Above each drive motor of a tracked carrier there is an opening through which the motor is lifted out. It needs a watertight lid, opened only for repairs, with ordinary spanners.

The opening is 176 mm wide and 363 mm long, in a sheet frame 253 mm wide. The pod is 260 mm wide over its walls, and the lid should cover them. Ahead, the next lid ends 22 mm before the opening. Behind, the pod's end face is 23.5 mm past it. A foam sheet, 2 mm thick, lies on the frame and should be squeezed to 1.5 mm; M6 rivet nuts with heads of that height can go wherever you want them in the frame. Somebody will put a 20 kg pack on top.

Left and right pods are mirrored. Make 1,000 a year.

Since the lid is rarely opened, it needs no hinge or latch: fourteen M6 bolts hold it, and it lifts away whole.

It is a flat 5052 plate, laser cut, 260 × 404.5 mm. That covers the walls, reaches the pod's end face and leaves a 4 mm seam to the next lid. Being symmetric across its width, it fits either pod.

Ten of the bolts stand in two side rows, 99 mm either side of the centreline and 11 mm outside the opening: five to a row, over 335 mm, for a pitch of 84 mm. Two more hold each end, 33 mm either side of the centreline and 9 mm outside the opening. They pull the plate down onto the nuts' heads, which set the foam at 1.5 mm beside them. A pack's 200 N between the bolt rows gives 200 × 198 / 4 = 9.9 Nm; over a strip of the same width that is 33 MPa in 3 mm plate. Four bolts near the corners would carry that, but they are too far apart to press the foam between them. Soft closed-cell foam pushes back with about 0.02 MPa at this squeeze, or 0.84 N/mm on the 42 mm beside the opening; over 335 mm that would bow half the lid's width by 7 mm, and the foam has only 0.5 mm to give. The 198 mm across each end is too far as well. At 84 mm, even a strip only as wide as the foam bows less than 0.1 mm, and round the ends the bolts are at most 72 mm apart.

The frame's designer is asked for a nut under each of the fourteen bolts, and the foam's designer for a 14 mm hole round each nut's 13 mm head. At the end bolts that leaves as little as 2 mm of foam beside the hole. Its 0.02 MPa still outweighs 2 m of water, and the seam to the next lid is only as deep as the plate. Holes are 7 mm, and the corners have a 3 mm radius.

The model, in CadQuery:

```python
"""Rear lid. y runs rearward from the carrier's origin: the opening spans y = 440 to 803. z = 0 is the middle of the plate's thickness."""

import cadquery as cq

PLATE = 2
DECK = 3
CLEAR = {5: 5.5, 6: 7, 8: 9, 10: 11, 12: 13, 20: 20.5, 22: 22.5, 40: 40.5}
FOAM_GAP = 1.5
POD_HALF = 130
SEAMS = (140, 420)
TAIL = 823
SEAM_GAP = 1
LID_BOLT_X = 99
REAR_BOLTS = (460, 795)
REAR_SIDE_BOLTS = (543.75, 627.5, 711.25)  # these and the end bolts keep the foam squeezed between the corners
REAR_END_SPOTS = [(x, y) for y in (431, 812) for x in (-33, 33)]


def lid_spots(row):
    return [(k * LID_BOLT_X, y) for y in row for k in (-1, 1)]


TAIL_FACE = TAIL + FOAM_GAP + PLATE


def lid(front, rear, spots):
    return (
        cq.Workplane("XY")
        .center(0, (front + rear) / 2)
        .box(2 * POD_HALF, rear - front, DECK)
        .edges("|Z")
        .fillet(3)
        .cut(
            cq.Workplane("XY")
            .pushPoints(spots)
            .circle(CLEAR[6] / 2)
            .extrude(DECK, both=True)
        )
    )


result = lid(SEAMS[1] + 2 * SEAM_GAP, TAIL_FACE, lid_spots(REAR_BOLTS + REAR_SIDE_BOLTS) + REAR_END_SPOTS)
```
